We need the upper half of a toy tanker's water tank, 100,000 a year. A robot's leg passes down through it, and a hatch hinges on it.

Measure from the hatch's hinge line (y = 0, rear positive) and the tank's seam (z = 0). The lower half has a rim 56 mm wide from y = −8.2 to 54, with walls of 1.5 mm. Its four hexagonal seats are 2.6 mm across flats and 3 deep, at x = ±25.1, y = 0 and 45. Behind the rim a locker, level with the seam, stands out to y = 59 and x = ±17.2, and a ladder is to stand on it. Two wells in the locker, from x = ±8.6 to ±14.2, are open at the top as far back as y = 56. The leg is 23 mm wide and 34 long, centred at y = 24. It is held further down and mustn't rub here.

The hatch is 28 mm wide and 4.4 thick, and reaches 51.5 mm from its hinge. It has a pin of 3.26 mm, 2.6 long, on each side at z = 20.5, on legs that spring inwards, and round each pin a rubbing ring 4.2 mm across and 0.32 high. It stands upright before the leg, or folds back over the opening, and has to snap in by hand. The cab's roof ends at y = −8.9.

Because the hatch's own legs spring, the hinge here can be stiff. Two rails, about 3 mm thick at the hinge and 28.4 mm apart, rise 3.7 mm above the hinge line. The hatch is 28.64 mm wide over its rings, so they are squeezed between the rails and steady it. Each has an eye of 3.2 mm, open upwards through a groove whose throat is 0.1 mm narrower than the pin. The hatch is pressed in from above, and the eye then wraps the pin by more than half.

The leg's opening leaves about 0.4 mm all round, so the leg doesn't bear on the tank. The crown is sunk between the rails to make room for the folded hatch, whose free edge rests on the rim behind.

The shell is injection moulded in ABS with 1.5 mm walls and parts on the seam. Four 2.68 mm pins press into the lower half's seats, and solvent secures them, since no screw draws the halves together. The eyes lie across the mould's opening, so two slides form them. The ladder on the rear draws with the shell. Solid, with broad stringers, it would be 3.9 mm through the lowest tread and 5 mm through the stringers' feet, and the crown ahead of the hatch would be 4 mm thick. These would sink and slow the cycle, so the treads and the crown are cored from below to walls of 1.5 to 1.9 mm, and the stringers, too narrow for cores of their own, are plates 1.6 mm thick at the foot. The rim behind the hatch would be 2.7 mm thick and has no room for a core, so it is stepped from outside to 1.7 mm. The rails, solid and 3 mm thick, would do the same: behind y = 6 they are thinned from outside to about 1.5 mm, and only round the eyes, which the pins enter by 2.4 mm, do they stay 3 mm thick. Beside the ladder, the locker's wells would also be left open by 5.6 by 2 mm on each side; a sill 1.5 mm thick on the seam, out to x = ±15.2 and y = 57, closes them.

The model, in build123d:

```python
"""Tank top. Here y = 0 lies 2 mm behind the hatch's hinge line, and z = 0 lies 70.5 mm below the seam."""

import cmath
import math
from build123d import *

SIDES = (1, -1)  # left (+x), right
WALL = 1.5
DRAFT, BORE_DRAFT = 1.0, 0.8
LEAD = 0.3
PIN_D = 2.6
PIN_L = 3.0
PRESS = 0.08
POST_D = 3.6
PIVOT_D = 3.2
PIVOT_L = 2.6
PIVOT_GAP = 0.2
PIVOT_BARB = 0.7
THROAT = 0.02  # how far each lip of an eye stands in over its hole
LEG_Y = 22.0
LOCK_SEAT = 53.5
BODY_FRONT, BODY_REAR = -10.2, 52.0
TANK_HALF, TANK_SEAM, TANK_TOP, TANK_DECK = 28.0, 70.5, 90.5, 88.0
TANK_PINS = [(s * 25.1, y) for s in SIDES for y in (-2, 43)]
RAIL_TOP = 93.5
HATCH_PIVOT = (-2.0, 91.0)
TANK_HATCH_HALF = 14.0
TRACK_R = 17.0
TRACK_HALF = 11.5


class Round(tuple):
    """(u, v, radius) of a circle that an outline wraps; a negative radius is a bay."""


def spot(axis, u, v, w):
    return Vector(*{"x": (w, u, v), "y": (u, w, v), "z": (u, v, w)}[axis])


def flip(outline, side):
    """The outline on the left (1) or mirrored to the right (-1)."""
    return [type(p)((side * p[0], *p[1:])) for p in outline]


def both(half):
    """A symmetric outline from its half."""
    return [*half, *(p for p in flip(half, -1)[::-1] if p[0])]


def rect(u0, u1, v0, v1, radius=0):
    return [(u0, v0, radius), (u1, v0, radius), (u1, v1, radius), (u0, v1, radius)]


def polar(radius, angle, centre=(0, 0)):
    return centre[0] + radius * math.cos(math.radians(angle)), centre[1] + radius * math.sin(math.radians(angle))


def sketch(axis, outline, level, inset=0.0):
    """The face inside corners (u, v), rounded corners (u, v, radius) and circles, drawn in by inset."""
    ring = list(outline)
    if sum(a[0] * b[1] - a[1] * b[0] for a, b in zip(ring, ring[1:] + ring[:1])) < 0:
        ring.reverse()
    at = [complex(*p[:2]) for p in ring]
    wrap = [p[2] if isinstance(p, Round) else 0 for p in ring]
    out = []
    for k in range(len(ring)):
        run, drop = at[k] - at[k - 1], wrap[k - 1] - wrap[k]
        out.append(run / abs(run) * cmath.exp(-1j * math.acos(drop / abs(run))))
    arcs = []
    for p, centre, before, after in zip(ring, at, out, out[1:] + out[:1]):
        turn = cmath.phase(after / before)
        if isinstance(p, Round):
            radius, turn = p[2] - inset, turn % math.tau if p[2] > 0 else -(-turn % math.tau)
        else:
            radius = p[2] if len(p) > 2 else 0
            radius = radius and (max(radius - inset, 0.2) if turn > 0 else min(-radius - inset, -0.2))
            centre -= (before + after) / (1 + math.cos(turn)) * (radius + inset)
        arcs.append([spot(axis, (q := centre + radius * before * cmath.exp(0.5j * k * turn)).real, q.imag, level) for k in range(3)])
    edges = []
    for arc, following in zip(arcs, arcs[1:] + arcs[:1]):
        if (arc[0] - arc[1]).length > 1e-6:
            edges.append(Edge.make_three_point_arc(*arc))
        if (arc[2] - following[0]).length > 1e-6:
            edges.append(Edge.make_line(arc[2], following[0]))
    return Face(Wire(edges))


def block(axis, outline, start, end, draft=DRAFT, inset=0.0, edge=0.0, bevel=0.0):
    """The outline at start, drawn to end with draft; its far edge is rounded or bevelled."""
    taper = abs(end - start) * math.tan(math.radians(draft))
    if taper:
        solid = loft([sketch(axis, outline, start, inset), sketch(axis, outline, end, inset + taper)], ruled=True, mode=Mode.PRIVATE).solid()
    else:
        solid = extrude(sketch(axis, outline, start, inset), abs(end - start), dir=spot(axis, 0, 0, end - start), mode=Mode.PRIVATE).solid()
    return eased(solid, axis, end, edge, bevel)


def eased(solid, axis, level, edge=0.0, bevel=0.0):
    rim = [e for e in solid.edges() if abs(e.center().dot(spot(axis, 0, 0, 1)) - level) < 1e-4]
    return solid.fillet(edge, rim) if edge else solid.chamfer(bevel, None, rim) if bevel else solid


def across(axis, outline, half, **options):
    """The outline drawn straight through, half to each side."""
    return block(axis, outline, -half, half, draft=0, **options)


def cut(*solids):
    add(list(solids), mode=Mode.SUBTRACT)


def pad(*sizes, **options):
    add(block(*sizes, **options))


def pocket(*sizes, **options):
    add(block(*sizes, **options), mode=Mode.SUBTRACT)


def spun(axis, centre, profile):
    """A profile of (radius, level) turned about the axis through centre."""
    section = sketch("y", profile, 0)
    solid = revolve(section, Axis.Z, mode=Mode.PRIVATE).solid()
    return solid.moved(Plane(spot(axis, *centre, 0), x_dir=spot(axis, 1, 0, 0), z_dir=spot(axis, 0, 0, 1)).location)


def rod(axis, centre, diameter, start, end, draft=0.0, lead=0.0, edge=0.0):
    """A round from start to end, with draft, and a lead-in or a rounded edge at its end."""
    radius = diameter / 2
    tip = radius - abs(end - start) * math.tan(math.radians(draft))
    nose = [(tip, end - math.copysign(lead, end - start)), (tip - lead, end)] if lead else [(tip, end, edge)]
    return spun(axis, centre, [(0, start), (radius, start), *nose, (0, end)])


def boss(*sizes, **options):
    add(rod(*sizes, **options))


def hole(axis, centre, diameter, start, end, draft=0.0, lead=0.0, edge=0.0):
    """A hole from its mouth at start."""
    radius, way = diameter / 2, math.copysign(1, end - start)
    mouth = [(0, start - way * 0.05), (radius + lead + 0.05, start - way * 0.05), (radius, start + way * lead)] if lead else [(0, start), (radius, start)]
    add(spun(axis, centre, [*mouth, (radius - abs(end - start) * math.tan(math.radians(draft)), end, edge), (0, end)]), mode=Mode.SUBTRACT)


def eye(axis, centre, face, way, entry, reach, diameter=PIVOT_D, depth=PIVOT_L):
    """The hole for a trunnion, and a groove from the angle entry that rises to a barb and narrows to less than the trunnion,
    so that the hole wraps it by more than half over its whole length."""
    radius, tip = diameter / 2, PIVOT_GAP - PIVOT_L
    hole(axis, centre, diameter, face - way * 0.7, face + way * depth)
    funnel = [(0, radius - THROAT), (radius, radius - THROAT), (reach, radius + 0.3), (reach + 2, radius + 0.3)]
    ramp = [(0, tip + PIVOT_BARB), (radius, tip + PIVOT_BARB), (reach, tip - 0.1), (reach + 2, tip - 0.1), (reach + 2, 0.7), (0, 0.7)]
    groove = across("z", funnel + [(u, -v) for u, v in funnel[::-1]], 5) & across("y", ramp, 5)
    cut(groove.moved(Plane(spot(axis, *centre, face), x_dir=spot(axis, *polar(1, entry), 0), z_dir=spot(axis, 0, 0, -way)).location))


CRADLE = rect(-TRACK_HALF, TRACK_HALF, LEG_Y - TRACK_R, LEG_Y + TRACK_R, 1)
TANK_PLAN = rect(-TANK_HALF - 1, TANK_HALF + 1, BODY_FRONT, BODY_REAR)
TANK_UPPER = both([(TANK_HALF, TANK_SEAM - 3), (TANK_HALF, TANK_SEAM), (TANK_HALF - 0.4, TANK_TOP, 19.4)])


def tank_shell(section, far, inset=0.0):
    """Half of the tank, from its seam toward far."""
    return across("y", section, 60, inset=inset) & block("z", TANK_PLAN, TANK_SEAM, far, inset=inset)


def hatchway(low, high):
    return block("z", CRADLE, low, high, inset=-0.45)


def hatch_eyes(half, thick):
    for side in SIDES:
        eye("x", HATCH_PIVOT, side * (half + PIVOT_GAP), side, 90, 3.6, depth=thick + 0.5)


rail = TANK_HATCH_HALF + PIVOT_GAP
with BuildPart() as tank:
    add(tank_shell(TANK_UPPER, TANK_TOP + 1))
    pocket("z", rect(-rail - 1, rail + 1, HATCH_PIVOT[0] - 3.4, BODY_REAR - 3, 0.5), TANK_TOP + 1, TANK_DECK, draft=0)
    pocket("z", rect(-rail, rail, BODY_REAR - 1.3, BODY_REAR + 1), TANK_TOP + 1, TANK_DECK, draft=0)  # thins the rim behind the hatch
    side_view = [(HATCH_PIVOT[0] - 4.4, 84), (HATCH_PIVOT[0] - 4.2, RAIL_TOP + 1.2, 1.5), (HATCH_PIVOT[0] + 4, RAIL_TOP + 1.2, 1.5),
        (HATCH_PIVOT[0] + 6, RAIL_TOP - 1), (42, RAIL_TOP - 1), (44, RAIL_TOP, 1), (BODY_REAR - 1.6, RAIL_TOP, 1.5), (BODY_REAR - 1.4, 84)]
    for side in SIDES:
        plan = [(rail - 0.1, -20), (rail + 3.1, -20), (rail + 3.1, HATCH_PIVOT[0] + 6), (rail + 1.6, HATCH_PIVOT[0] + 6), (rail + 1.6, 60),
            (rail - 0.1, 60)]  # thick only round the eye
        add(across("x", side_view, 20) & block("z", flip(plan, side), 84, 100, draft=0.7))
        stringer = [(BODY_REAR - 1.5, TANK_SEAM), (LOCK_SEAT + 2, TANK_SEAM), (BODY_REAR + 0.8, TANK_TOP - 0.5, 0.8), (BODY_REAR - 1.5, TANK_TOP - 0.5)]
        add(across("x", stringer, 20) & across("y", flip([(6.2, TANK_SEAM), (7.8, TANK_SEAM), (7.5, TANK_TOP), (6.5, TANK_TOP)], side), 60))
    for k in range(5):  # the ladder's treads
        pad("z", rect(-7, 7, BODY_REAR - 1.4, BODY_REAR + 2.4 - 0.5 * k), TANK_SEAM + 3.6 * k, TANK_SEAM + 3.6 * (k + 1), draft=2)
    pad("z", rect(-15.2, 15.2, BODY_REAR - 1.4, BODY_REAR + 3), TANK_SEAM, TANK_SEAM + WALL)  # the sill over the locker's wells
    # The room follows the crown, and passes under and ahead of its sunk part
    sunk = block("z", rect(-rail - WALL, rail + WALL, HATCH_PIVOT[0] - 3.4 - WALL, BODY_REAR), TANK_DECK - WALL, TANK_TOP + 1, draft=-DRAFT)
    room = (block("z", TANK_PLAN, TANK_SEAM, TANK_TOP, inset=WALL) - sunk) & across("y", TANK_UPPER, 60, inset=WALL)
    core = [(BODY_REAR - 3, TANK_SEAM - 1), (BODY_REAR + 1, TANK_SEAM - 1), (BODY_REAR - 1.3, TANK_DECK - 2), (BODY_REAR - 3, TANK_DECK - 2)]
    ladder_room = across("x", core, 20) & block("z", rect(-6.3, 6.3, 45, 60), TANK_SEAM - 1, TANK_DECK)  # behind the treads, between the stringers
    cut(room, ladder_room, hatchway(TANK_DECK - 3, TANK_TOP + 1))
    for centre in TANK_PINS:
        add(rod("z", centre, POST_D, TANK_SEAM, TANK_TOP, draft=-BORE_DRAFT) & across("y", TANK_UPPER, 60, inset=0.8))
        boss("z", centre, PIN_D + PRESS, TANK_SEAM, TANK_SEAM - PIN_L, lead=LEAD)
    hatch_eyes(TANK_HATCH_HALF, 3)

result = tank.part
```
